The cross axis of a glue dispenser runs in a channel along the front of a beam. Its belt and rails need a cover against drips, and the carriage must pass round that cover. Sizes are from the columns' front faces (forward positive) and from the beam's middle.

- Columns stand 234 to 260 mm to each side, with M4 threads at ±253 mm along and ±16 mm up and down.
- On each column lies a 6 mm thick pad, 72 mm high, whose inner end is 243 mm from the middle.
- The carriage's web passes 1 mm behind the datum face. Its two arms pass above and below the cover, 82 mm apart.
- A housing on those arms passes 12 mm in front.
- The channel's rims lie 8 mm behind.
- A 10 N push at the middle must not make the cover touch the carriage.
- 300 a year.

A strip 516 mm long reaches over both columns. It is 2 mm 5052-H32, laser cut, bent and anodised. At 80 mm wide it leaves 1 mm to each carriage arm.

Both long edges are bent back into lips, 8 mm deep overall, which end level with the column faces. They narrow the open slot to the channel's rim from 14 to 8 mm. They also raise the section's I from 53 to about 460 mm⁴. Over the 486 mm between the pads, 10 N then bends it 10 x 486³ / (48 x 70,000 x 460) = 0.74 mm, less than the 1 mm to the carriage.

The bends start 36 mm from the middle, just where the pads end, so the strip lies flat on them. Four 4.5 mm holes take the M4 screws. The front stands 8 mm out and clears the passing housing by 4 mm.

The part in OpenSCAD (millimetres):

```openscad
// X cover. From the beam's middle x runs along it and y up; z points forward, and the columns' front faces lie at z = 35.

$fn = 96;
eps = 0.01;

BOTH = [-1, 1];

CLEARANCE = 4.5;  // M4
COVER_HALF = 40;
COVER_TOP = 43;
COVER_LIP = 35;
COVER_T = 2;
X_COVER_HALF = 258;
X_COVER_SCREWS = [for (x = BOTH * 253, y = BOTH * 16) [x, y, COVER_TOP]];


// Cuts a hole down from each point.
module drilled(points, d, depth) {
    for (p = points)
        translate(p - [0, 0, depth + eps])
            cylinder(d = d, h = depth + 2 * eps);
}

// The area under a bend of radius r along both edges, down to low.
module arch(r, low) {
    root = COVER_HALF - 2 * COVER_T;
    bend = COVER_TOP - 2 * COVER_T;
    hull() {
        for (side = BOTH)
            translate([side * root, bend])
                circle(r);
        translate([-root - r, low])
            square([2 * (root + r), bend - low]);
    }
}

// The lipped strip, still without its holes; half is half its length.
module channel_cover(half) {
    rotate([90, 0, 90])
        linear_extrude(2 * half, center = true)
            difference() {
                arch(2 * COVER_T, COVER_LIP);
                arch(COVER_T, COVER_LIP - eps);
            }
}

module x_cover() {
    difference() {
        channel_cover(X_COVER_HALF);
        drilled(X_COVER_SCREWS, CLEARANCE, COVER_T);
    }
}

x_cover();
```
